Spray from a water jet drifts in under the sloping top board of a cart's front bay. Close the left side, as seen from the front, with a light board that hangs from the top board's edge.

Use the front end of that edge as datum. The edge is 764 mm long and rises to the rear at 9.6°. The new board is taped along it over a length of 600 mm, starting 10 mm behind the front end, and held lower down by one more tape, 48 mm wide, at 330 mm. At its rear end an upright stands close by, so finish at least 40 mm short of it along the edge, and let the rear end hang vertically. The board should reach at least 200 mm down, square to the edge, but no more than 260 mm, so as not to hang below the frame.

It carries only its own weight and some wind. One is needed, and it comes off with the top board.

Tape must hold this board, so it has to weigh very little. Rigid foam board of 3 mm does that, and its plastic faces give the tape a smooth surface. The laser cuts the outline in one pass.

The upper edge is straight and 700 mm long. It takes the whole 600 mm tape and stops 64 mm short of the upright. The board hangs 228 mm down at the front and 240 mm at the rear, within the limits given.

Since the upper edge rises at 9.6°, a square rear corner would hang at a slant. I bring the lower rear corner forward by 40 mm in 240, which is 9.5°, so the rear end hangs vertically. Measured along the edge, the lower front corner stands 15 mm forward of the upper one.

The lower edge climbs with the top board. Some spray can therefore still get in low down at the rear.

The model, in FreeCAD:

```python
"""Side cover."""

import FreeCAD as App
import Part
from FreeCAD import Vector

FOAM_T = 3

SIDE_COVER = [(0, 0), (700, 0), (660, -240), (-15, -228)]


def plate(points, thick):
    """A flat piece."""
    outline = Part.makePolygon([Vector(x, y, 0) for x, y in [*points, points[0]]])
    return Part.Face(outline).extrude(Vector(0, 0, thick))


result = plate(SIDE_COVER, FOAM_T)
Part.show(result)
```
